We need 20,000 a year of the part that closes the top of a hand pipette. Heights are from the bench, distances from the vertical plunger axis.
- The body's shells end 129 mm up at the axis. Their edge dips to 117.3 mm, 23 mm ahead.
- A 7.2 mm plunger stem passes through. Its thumb pad comes down to 139 mm.
- A finger hook's ring, 19.4 mm across with a 9.6 mm bore, turns beneath this part, 129.3 to 131.9 mm up. It swings 30° to each side with its 2.2 mm screw, 7.3 mm ahead, and must stay where it is put. It pulls up with 12 N, 32 mm behind.
- The tip-release button, 12.6 by 16.6 mm, stands 22 mm ahead, leans 20° forward and moves 1.6 mm.
- Inside, bracket and rear shell have 2.4 mm screw holes 101 mm up, 9.6 mm to each side. Between them is a gap from 7.5 to 9.5 mm ahead.
- It is wiped with 70% ethanol.

This cap is a bearing as well as a lid. It is an ABS moulding that continues the shells' outer form, with a gap of 0.2 mm at the edge.

The hook's ring turns on a 9.4 mm collar. The 12 N lever it against the underside behind and pull on its screw in front. The stem runs through the collar in a 7.5 mm bore, with 0.15 mm all round.

The hook's screw travels in a curved slot 2.3 mm wide, whose ends stop it at 30°. A rubber washer under its head gives the friction. Head and washer lie in a dish with a 1.8 mm floor. Without the dish the top there would be 137.5 mm up, so the head would reach 139.8 mm and the thumb pad would strike it.

Two legs, 1.8 mm thick at their ends, reach down into the gap between bracket and rear shell. The screws there hold the cap too, so it needs none of its own.

The button's opening runs straight up, although the button leans, so that it draws with the mould.

CAD program (CadQuery, mm):

```python
"""Cap."""

import math
import cadquery as cq

FORM = [
    (0, -34, 11, 18.5, 24.5, 7, 27, 25, 21),
    (5, -35.5, 12, 19, 25.5, 7, 28, 28, 23),
    (11, -37.5, 13, 19, 26, 7, 29, 37, 27),
    (17, -38.5, 13, 19, 25.5, 5, 29, 41, 27),
    (24, -37.5, 13, 18.5, 25, 2, 26.5, 39.5, 23.5),
    (31, -36, 12.5, 17, 22, 2.5, 23, 35.5, 20.5),
    (36, -34.5, 12.5, 16, 19.5, 4, 20.5, 25, 16),
    (41, -33, 12, 15.5, 18, 5, 18.5, 18, 13),
    (50, -31, 11, 15, 17, 5.5, 17.5, 17, 12),
    (60, -28, 8.5, 14.5, 17, 6, 18, 18, 12),
    (70, -25, 6, 14.5, 18, 7, 19.5, 19, 12.5),
    (80, -23.5, 5.5, 14.5, 19, 7.5, 21, 20.5, 13),
    (88, -23.5, 5.5, 14.5, 19.5, 8.5, 21.5, 21.5, 13.5),
    (93.5, -24.5, 5.5, 14.5, 19.5, 9, 21.5, 22, 14),
    (95.5, -31, 3.5, 13, 19.5, 9, 21.5, 22, 14),
    (96, -43, 2.5, 9.5, 19.5, 9, 21.5, 22, 14),
    (99.5, -48, 8.5, 11.5, 19.5, 9, 21.5, 22, 14),
    (106, -52, 10.5, 13, 19.5, 9, 21.5, 22, 14),
    (111.5, -52, 8.5, 12.5, 19, 9, 21.5, 22, 14),
    (115.5, -47, 4, 12, 18.5, 8.5, 20.5, 22, 14),
    (119.5, -40.5, 4, 11.5, 17.5, 8, 19.5, 22, 14),
    (123.5, -35, 4, 11.5, 16.5, 7, 18, 22, 14),
    (128, -26.5, 4, 11, 15.5, 6, 16.5, 22.5, 14.5),
    (132, -18, 3.5, 10.5, 14, 3, 15.5, 20, 12),
    (135.5, -13.5, 3, 8, 11, 1, 12.5, 13, 8),
    (137.5, -8, 2, 4.5, 6, 0, 6.5, 7, 4),
]
WALL = 2
REVEAL = 0.2
SEAM = [(0.5, 0), (0.5, 26), (2.5, 38), (3.5, 55), (5.5, 79), (7.5, 102), (6.5, 118), (4.5, 129), (2, 140)]  # x, z: along the widest line
CAP_RIM = [(-44, 130), (-34.5, 123), (-28.5, 119), (-23, 117.3), (-16, 119.5), (-11, 124.5), (-6.5, 128), (0, 129)]  # x, z
DECK_Z, HUB_TOP, DISH_Z = 129, 131.9, 133.7  # top of the shells, underside of the cap, floor of its dish
TOP_SCREW_Y, TOP_SCREW_Z, EAR_X, EAR = 9.6, 101, -11.5, 2  # upper shell screws, through bracket and cap legs
PASS = 2.4
SIDES = (1, -1)
STEM_D = 7.2
HOOK_SCREW_R = 7.3
HOOK_SWING = 30


def block(x, y, z):
    """A box between limits."""
    return cq.Workplane(origin=(x[0], y[0], z[0])).box(x[1] - x[0], y[1] - y[0], z[1] - z[0], centered=False)


def both_sides(half):
    """An outline from its +y half."""
    return [*half, *((x, -y) for x, y in half[::-1] if y)]


def subdivide(line, closed=False):
    ring = line[-1:] * closed + line + line[:closed]
    inner = [p for a, b, c in zip(ring, ring[1:], ring[2:]) for p in ((a + b * 6 + c) / 8, (b + c) / 2)]
    return inner if closed else [line[0], (line[0] + line[1]) / 2, *inner, line[-1]]


def sculpt(cage, inset=0):
    """The smooth solid in a cage of rings, with flat ends; inset gives the room behind a wall."""
    rings = [subdivide(subdivide(ring, True), True) for ring in cage]
    net = list(zip(*(subdivide(subdivide(list(line))) for line in zip(*rings))))
    rows = []
    for below, row, above in zip(net[:1] + net, net, net[1:] + net[-1:]):
        points = [p - (row[(k + 1) % len(row)] - row[k - 1]).cross(above[k] - below[k]).normalized() * inset for k, p in enumerate(row)]
        if inset and (row is below or row is above):
            points = [cq.Vector(p.x, p.y, row[0].z - inset) for p in points]
        rows.append(points[-2:] + points[:-1])
    side = cq.Face.makeSplineApprox(rows, tol=0.03)
    ends = [cq.Face.makeFromWires(cq.Wire.assembleEdges([e])) for e in side.Edges() if e.IsClosed()]
    return cq.Solid.makeSolid(cq.Shell.makeShell([side, *ends])).fix()


def form(inset=0):
    cage = []
    for z, front, nose, cheek, flank, widest, half, back, rump in FORM:
        reach = 0.3 * half
        flank_x = max(-10, (front + widest - reach) / 2)
        ring = [(back, rump), (widest + reach, half), (widest - reach, half), (flank_x, flank), ((front + flank_x) / 2, cheek), (front, nose)]
        cage.append([cq.Vector(x, y, z) for x, y in both_sides(ring)])
    return cq.Workplane(obj=sculpt(cage, inset))


def above_cap_rim(shift=0):
    return (
        cq.Workplane("XZ")
        .spline(CAP_RIM, tangents=[(1, -0.7), (1, 0)])
        .lineTo(90, DECK_Z)
        .lineTo(90, 170)
        .lineTo(CAP_RIM[0][0], 170)
        .close()
        .extrude(60, both=True)
        .translate((0, 0, shift))
    )


def polar(r, angle):
    return r * math.cos(math.radians(angle)), r * math.sin(math.radians(angle))


cap = form().intersect(above_cap_rim(REVEAL))
cap = cap.cut(form(WALL).intersect(block((-90, 90), (-60, 60), (100, HUB_TOP))))
cap = cap.cut(block((SEAM[-2][0], 30), (-30, 30), (100, HUB_TOP)))  # slot for the hook

# the rear edge, about which the hook swings
swing = cq.Solid.makeCone(39 / 2, 39 / 2 - 10 * math.tan(math.radians(3)), 10, cq.Vector(0, 0, 130))
cap = cap.cut(block((SEAM[-2][0], 30), (-30, 30), (100, 140)).cut(swing))

# dish round the stem
dish = (
    cq.Workplane("XZ")
    .polyline([(0, DISH_Z), (10.3, DISH_Z), (12.5, 139), (0, 139)])
    .close()
    .revolve(360, (0, 0, 0), (0, 1, 0))
    .faces("<Z")
    .edges()
    .fillet(1)
)
cap = cap.cut(dish)

# collar on which the hook turns
collar = cq.Workplane(origin=(0, 0, DECK_Z + 0.4)).circle(9.4 / 2).extrude(HUB_TOP + 1 - DECK_Z - 0.4)
cap = cap.union(collar)
cap = cap.cut(cq.Workplane(origin=(0, 0, 125)).circle((STEM_D + 0.3) / 2).extrude(15))

# slot for the hook screw
inner, outer = HOOK_SCREW_R - 2.3 / 2, HOOK_SCREW_R + 2.3 / 2
start, end = 180 - HOOK_SWING, 180 + HOOK_SWING
hook_slot = (
    cq.Workplane(origin=(0, 0, DISH_Z))
    .moveTo(*polar(outer, start))
    .threePointArc((-outer, 0), polar(outer, end))
    .tangentArcPoint(polar(inner, end), relative=False)
    .threePointArc((-inner, 0), polar(inner, start))
    .tangentArcPoint(polar(outer, start), relative=False)
    .close()
    .extrude(HUB_TOP - DISH_Z)
)
cap = cap.cut(hook_slot)

# opening for the eject button
opening = (
    cq.Workplane(origin=(-21.4, 0, 119))
    .ellipse(6.8, 8.8)
    .workplane(offset=136 - 119)
    .ellipse(6.8 + 0.5, 8.8 + 0.5)
    .loft()
)
cap = cap.cut(opening)

# legs
leg_length = HUB_TOP + 0.2 - TOP_SCREW_Z + 3
grow = 2 * leg_length * math.tan(math.radians(0.55))
for s in SIDES:
    leg = (
        cq.Workplane(origin=(EAR_X + 1.5 * EAR, s * TOP_SCREW_Y, TOP_SCREW_Z - 3))
        .rect(EAR - 0.2, 4.6)
        .workplane(offset=leg_length)
        .rect(EAR - 0.2 + grow, 4.6 + grow)
        .loft()
    )
    cap = cap.union(leg)
screw_holes = (
    cq.Workplane("YZ", origin=(EAR_X, 0, TOP_SCREW_Z))
    .pushPoints([(s * TOP_SCREW_Y, 0) for s in SIDES])
    .circle(PASS / 2)
    .extrude(-EAR_X)
)
cap = cap.cut(screw_holes)

result = cap
```
